- Pressure chamber of a specimen dryer: CO2, ethanol, acetone; 83 bar at 35 °C, proof 172 bar without yield.
- Datum: chamber axis; z from mid-length, positive forward; angles from the front, 90° up.
- Inside: carrier 63.3×80.5 mm, front at z 28.1; floor pin 3 mm, 270°, z 25.
- Rear: M84×3 stainless door; its seal, 66.7 to 79.5 mm across, seats at z −53.
- Front: M50×1.5 ring holds glass 42×25 mm, outer face z 63, over 3.65 mm of seal and film.
- G1/4 ports: valves 90° (z 25, −37), 270° (z −42); stand 270°, z 0; gauge 135°, z 21.
- Valve inserts: 7.94 mm, O-ring 5.5×1.5, ending 34.5 mm from the axis.
- Thermometer plug: 13.95 mm, z 0, along 45°, 41 mm off the axis toward 315°; the 6 mm stem reaches 28 mm beyond its inner end.
- Water at 2 bar warms it; M8×1 connectors 270°, z 64.5 and 90°, z −64.5.
- Water cover plates: M6 screws, 49 mm radius.
- 120 a year.

Water has to heat a chamber that holds 172 bar, so one thick brass wall does both. C360 conducts far better than stainless steel, and a stainless door does not gall in it. The vessel is turned from bar to 114×152 mm, drilled, milled and chrome plated.

The chamber is 63.5×82 mm, 0.2 mm wider than the carrier. Six 6 mm water bores run lengthwise at 49 mm radius, 9 mm clear of the G1/4 threads. Recesses 5 mm deep in the end faces link them.

Counting only the metal inside these bores, hoop stress is 17.2 × (46² + 31.75²)/(46² − 31.75²) = 48 MPa. Port edges and the thermometer socket raise it locally, so the proof test has to confirm that nothing yields.

With the door sealing at about 70 mm, thrust is 17.2 × π/4 × 70² = 66 kN. Seventeen millimetres of M84 thread carry it at about 20 MPa of shear. The door and ring threads end in grooves, where the tool can run out.

The model, in CadQuery:

```python
"""Vessel."""

from math import cos, radians, sin, tan
import cadquery as cq


class Thread:
    def __init__(self, name, d, pitch, core):
        self.name, self.d, self.pitch, self.core = name, d, pitch, core


G14 = Thread("G1/4", 13.16, 1.337, 11.8)  # ISO 228
M6 = Thread("M6", 6, 1, 5)
M8 = Thread("M8x1", 8, 1, 7)
M50, M84 = Thread("M50x1.5", 50, 1.5, 48.4), Thread("M84x3", 84, 3, 80.8)  # ring and door: under 25 MPa of shear at proof
EDGE = 0.5
LEAD_IN = 30
RAMP = 20
VESSEL_D, END = 114, 76
CHAMBER_D, CHAMBER_L, CHAMBER_MOUTH, DOOR_SEAT = 63.5, 82, 65.5, -53
CHAMBER_FRONT = DOOR_SEAT + CHAMBER_L
DOOR_RELIEF_D, DOOR_RELIEF_W = 84.6, 6
RING_RELIEF_D, RING_RELIEF_W, RING_FLOOR = 50.6, 3, 64.2
GLASS_T = 25
GLASS_FRONT = 63
GLASS_BORE = 42.3
APERTURE = 30
SEAL_T = 3.4
LINER_T = 0.25
WINDOW_SEAT = GLASS_FRONT - GLASS_T - LINER_T - SEAL_T
TOP, BOTTOM, GAUGE_ANGLE, THERMO_ANGLE = 90, 270, 135, 45
FILL_Z, VENT_PORT_Z, DRAIN_PORT_Z, GAUGE_Z, THERMO_Z, WATER_Z = 25, -37, -42, 21, 0, 64.5
VALVE_PORTS = [(TOP, FILL_Z), (TOP, VENT_PORT_Z), (BOTTOM, DRAIN_PORT_Z)]  # fill, vent, drain
PILLAR_PORT = (BOTTOM, 0)
WATER_PORTS = [(BOTTOM, WATER_Z), (TOP, -WATER_Z)]  # inlet, outlet
SPOT_R, SPOT_D, WATER_SPOT_D = 56, 22, 16  # spot faces
PORT_FLOOR, GAUGE_FLOOR, RUN_OUT, PASSAGE_D = 41, 43.8, 2.1, 3.5
WATER_TAP_L, WATER_DRILL_L = 9, 11
THERMO_OFFSET, PLUG_SEAT_D, PLUG_SEAT, SOCKET_D, SOCKET_FLOOR, WELL_D, WELL_FLOOR = 41, 19, 27, 14, 14, 6.2, -13.5
SOCKET_MOUTH = 15.5
PIN_FOOT = 42
PIN_HOLE = 2.98
BOLT_R = 49
WATER_D, WATER_ANGLES = 6, [67.5 + 45 * k for k in range(6)]
RECESS_W, RECESS_DEPTH, BOW_R, FEED_D, FEED_L = 7, 5, 39, 6.8, 12
FRONT_RECESSES = [(BOTTOM, WATER_ANGLES[5], BOLT_R), (*WATER_ANGLES[3:5], BOW_R), (*WATER_ANGLES[1:3], BOW_R), (*WATER_ANGLES[:2], BOLT_R)]
REAR_RECESSES = [(*WATER_ANGLES[k:k + 2], BOLT_R) for k in (0, 2, 4)]  # from, to, radius of the middle
SCREW_ANGLES = range(45, 360, 90)
SCREW_TAP_L = 15
SCREW_DRILL_L = 18
INSERT_SEAT_D = 8
INSERT_SEAT_L = 7
INSERT_MOUTH = 9


def polar(r, angle):
    return r * cos(radians(angle)), r * sin(radians(angle))


def radial(angle, z, offset=0):
    """A frame on the vessel's axis whose z points outward at an angle, and whose y points to the rear."""
    x, y = polar(1, angle)
    return cq.Location(cq.Plane(origin=(offset * y, -offset * x, z), xDir=(y, -x, 0), normal=(x, y, 0)))


def cone_length(d, wide_d, angle=LEAD_IN):
    return (wide_d - d) / 2 / tan(radians(angle))


def lead_in(d, mouth_d, z):
    """The outline of the cone that leads an O-ring down into a bore."""
    return [(d, z - cone_length(d, mouth_d)), (mouth_d, z)]


def tapped(thread, mouth, thread_end, floor):
    """The outline of a tapped hole, from its floor to its mouth."""
    return [(thread.core, floor), (thread.core, thread_end), (thread.d, thread_end), (thread.d, mouth)]


def turned(outline, frame=cq.Location()):
    """Revolves an outline of (diameter, z) about the z of a frame."""
    points = [(0, outline[0][1]), *[(d / 2, z) for d, z in outline], (0, outline[-1][1])]
    solid = cq.Workplane("XZ").polyline(points).close().revolve(360, (0, 0, 0), (0, 1, 0))
    return solid.val().moved(frame)


def recess_points(start, end, middle_r):
    return polar(BOLT_R, start), polar(middle_r, (start + end) / 2), polar(BOLT_R, end)


def recess_slot(face, points):
    """Draws a round-ended slot along the arc through three points."""
    start, middle, end = [cq.Vector(*p) for p in points]
    arc = cq.Edge.makeThreePointArc(start, middle, end)
    center = arc.arcCenter()
    half = RECESS_W / 2

    def beside(point, distance):
        return point + (point - center).normalized() * distance

    first = beside(start, half)
    return (
        face.moveTo(first.x, first.y)
        .threePointArc(beside(middle, half), beside(end, half))
        .threePointArc(end + arc.tangentAt(1) * half, beside(end, -half))
        .threePointArc(beside(middle, -half), beside(start, -half))
        .threePointArc(start - arc.tangentAt(0) * half, first)
        .close()
    )


SCREWS = [polar(BOLT_R, a) for a in SCREW_ANGLES]
WATER_BORES = [polar(BOLT_R, a) for a in WATER_ANGLES]
CHAMBER = [(CHAMBER_MOUTH, DOOR_SEAT), (CHAMBER_D, DOOR_SEAT + cone_length(CHAMBER_D, CHAMBER_MOUTH, RAMP)), (CHAMBER_D, CHAMBER_FRONT)]
INTERIOR = [
    (M84.d, -END),
    (M84.d, DOOR_SEAT - DOOR_RELIEF_W),
    (DOOR_RELIEF_D, DOOR_SEAT - DOOR_RELIEF_W),
    (DOOR_RELIEF_D, DOOR_SEAT),
    *CHAMBER,
    (APERTURE, CHAMBER_FRONT),
    (APERTURE, WINDOW_SEAT),
    (GLASS_BORE, WINDOW_SEAT),
    (GLASS_BORE, RING_FLOOR),
    (RING_RELIEF_D, RING_FLOOR),
    (RING_RELIEF_D, RING_FLOOR + RING_RELIEF_W),
    (M50.d, RING_FLOOR + RING_RELIEF_W),
    (M50.d, END),
]
WATER_PORT = [
    *tapped(M8, SPOT_R, SPOT_R - WATER_TAP_L, SPOT_R - WATER_DRILL_L),
    (WATER_SPOT_D, SPOT_R),
    (WATER_SPOT_D, VESSEL_D),
]
G14_PORT = [
    *tapped(G14, SPOT_R, PORT_FLOOR + RUN_OUT, PORT_FLOOR),
    (SPOT_D, SPOT_R),
    (SPOT_D, VESSEL_D),
]
# the reamed bore in which one O-ring of a port insert seals
INSERT_SEAT = [(INSERT_SEAT_D, PORT_FLOOR - INSERT_SEAT_L), *lead_in(INSERT_SEAT_D, INSERT_MOUTH, PORT_FLOOR)]

vessel = (
    cq.Workplane("XY")
    .circle(VESSEL_D / 2)
    .extrude(END, both=True)
    .faces("|Z")
    .edges()
    .chamfer(EDGE)
    .cut(turned(INTERIOR))
    .cut(cq.Workplane("XY").pushPoints(WATER_BORES).circle(WATER_D / 2).extrude(END, both=True))
)

for side, recesses, (angle, _) in zip((1, -1), (FRONT_RECESSES, REAR_RECESSES), WATER_PORTS):
    face = cq.Workplane("XY", origin=(0, 0, side * END))
    for recess in recesses:
        vessel = vessel.cut(recess_slot(face, recess_points(*recess)).extrude(-side * RECESS_DEPTH))
    # leads from the recess to the water connector
    vessel = vessel.cut(face.pushPoints([polar(BOLT_R, angle)]).circle(FEED_D / 2).extrude(-side * FEED_L))
    vessel = vessel.cut(face.pushPoints(SCREWS).circle(M6.d / 2).extrude(-side * SCREW_TAP_L))
    vessel = vessel.cut(face.pushPoints(SCREWS).circle(M6.core / 2).extrude(-side * SCREW_DRILL_L))

for port in WATER_PORTS:
    vessel = vessel.cut(turned(WATER_PORT, radial(*port)))

# G1/4 ports
for port in VALVE_PORTS:
    passage = [(PASSAGE_D, 0), (PASSAGE_D, PORT_FLOOR - INSERT_SEAT_L)]
    vessel = vessel.cut(turned(passage + INSERT_SEAT + G14_PORT, radial(*port)))
vessel = vessel.cut(turned([(PASSAGE_D, 0), (PASSAGE_D, PORT_FLOOR)] + G14_PORT, radial(*PILLAR_PORT)))

# G1/4 gauge port
gauge_port = [(PASSAGE_D, 0), (PASSAGE_D, GAUGE_FLOOR), *tapped(G14, VESSEL_D, GAUGE_FLOOR + RUN_OUT, GAUGE_FLOOR)]
vessel = vessel.cut(turned(gauge_port, radial(GAUGE_ANGLE, GAUGE_Z)))

# blind thermometer well; its thermal grease is left out
thermo_well = [
    (WELL_D, WELL_FLOOR),
    (WELL_D, SOCKET_FLOOR),
    (SOCKET_D, SOCKET_FLOOR),
    *lead_in(SOCKET_D, SOCKET_MOUTH, PLUG_SEAT),
    (PLUG_SEAT_D, PLUG_SEAT),
    (PLUG_SEAT_D, VESSEL_D),
]
vessel = vessel.cut(turned(thermo_well, radial(THERMO_ANGLE, THERMO_Z, THERMO_OFFSET)))

# the pin stands here on its pilot, and is driven home through the fill port
vessel = vessel.cut(turned([(PIN_HOLE, 0), (PIN_HOLE, PIN_FOOT)], radial(BOTTOM, FILL_Z)))

result = vessel
```
